A drive wheel hangs on a swing arm, pressed down by a coil spring under the robot's chassis. This part keeps the spring straight and limits the arm's travel both ways.

Datum: the underside of the chassis plate, 8 mm thick, with a countersunk hole for M6 on the spring's axis. The spring is 30 mm outside, of 3 mm wire. It stands on a plastic seat in the arm, with an 18 mm bore; the seat's top is 94 mm below the datum. The arm's underside is 122 mm below, with a 22 mm hole. At the spring the arm may rise 2.6 mm and drop 13.6 mm, tilting up to 4°.

The upper stop takes up to 600 N, when one wheel carries the whole robot. The lower one takes 110 N, when the robot is lifted. Floors are damp at times, 192 mm below the datum. 400 a year.

Both stops can sit on one stepped pin, so I turn it from 303 stainless bar, which cuts freely and needs no plating near a damp floor.

The upper 91.3 mm is 22 mm thick, 1 mm a side inside the spring's 24 mm bore. Its shoulder ends 2.7 mm above the seat and stops the rising arm. Shoulder and seat overlap from 18 to 21 mm diameter, 92 mm², so 600 N press with 6.5 MPa, which the plastic bears.

Below that a 10 mm stem passes through the seat's bore with 4 mm a side, for the arm's tilt. It ends 136.6 mm down, 14.6 mm below the arm. A 30 mm washer screwed on there can't pass the 22 mm hole, and catches the arm. One edge of the tilted arm touches about 1 mm early, which leaves the 13.6 mm.

Both ends are tapped M6, 15 mm deep.

The part in build123d (millimetres):

```python
"""Spring guide. Its shoulder is the arm's bump stop, and the washer on its end the droop stop.

Drawn upside down: z = 0 is the face against the chassis, and z runs down from it in the robot."""

from build123d import *

MID = Align.CENTER
MAX = Align.MAX
BELOW = (MID, MID, MAX)
CUT = Mode.SUBTRACT
AFT = (1, 0, 0)
RIGHT = (0, 1, 0)
UP = (0, 0, 1)
DOWN = (0, 0, -1)
GUIDE_D, GUIDE_STEM, GUIDE_BUMP, GUIDE_L = 22, 10, 91.3, 136.6


def site(x, y, z, way=UP, across=None):
    """A place whose z axis points along way."""
    return Location(Plane((x, y, z), x_dir=across or (RIGHT if abs(way[0]) == 1 else AFT), z_dir=way))


def drill(sites, d, depth=12, lead=1):
    with Locations(*[at * Pos(0, 0, lead) for at in sites]):
        Cylinder(d / 2, depth + lead, align=BELOW, mode=CUT)


def tap(sites, d, pitch, depth):
    """Blind threads, drilled three pitches deeper."""
    drill(sites, d, depth)
    drill(sites, round(d - pitch + 0.01, 1), depth + 3 * pitch)


def outline(*corners):
    """A polygon; a third number rounds that corner."""
    area = sum(a[0] * b[1] - a[1] * b[0] for a, b in zip(corners, corners[1:] + corners[:1]))
    with BuildSketch() as shape:
        Polygon(*[c[:2] for c in (corners if area > 0 else corners[::-1])], align=None)
        for x, y, r in (c for c in corners if len(c) > 2):
            fillet(shape.vertices().sort_by_distance((x, y, 0))[0], r)
    return shape.sketch.face()


def turned(*corners, mode=Mode.ADD):
    """Revolves radii and heights about z."""
    revolve(Plane.XZ * outline(*corners), Axis.Z, mode=mode)


def guide_profile():
    r, stem = GUIDE_D / 2, GUIDE_STEM / 2
    return [(r, 0), (r, GUIDE_BUMP - 0.5), (r - 0.5, GUIDE_BUMP), (stem, GUIDE_BUMP), (stem, GUIDE_L - 0.3), (stem - 0.3, GUIDE_L)]


with BuildPart() as guide:
    turned((0, 0), *guide_profile(), (0, GUIDE_L))
    tap([site(0, 0, 0, DOWN), Pos(0, 0, GUIDE_L)], 6, 1, 15)

result = guide.part
```
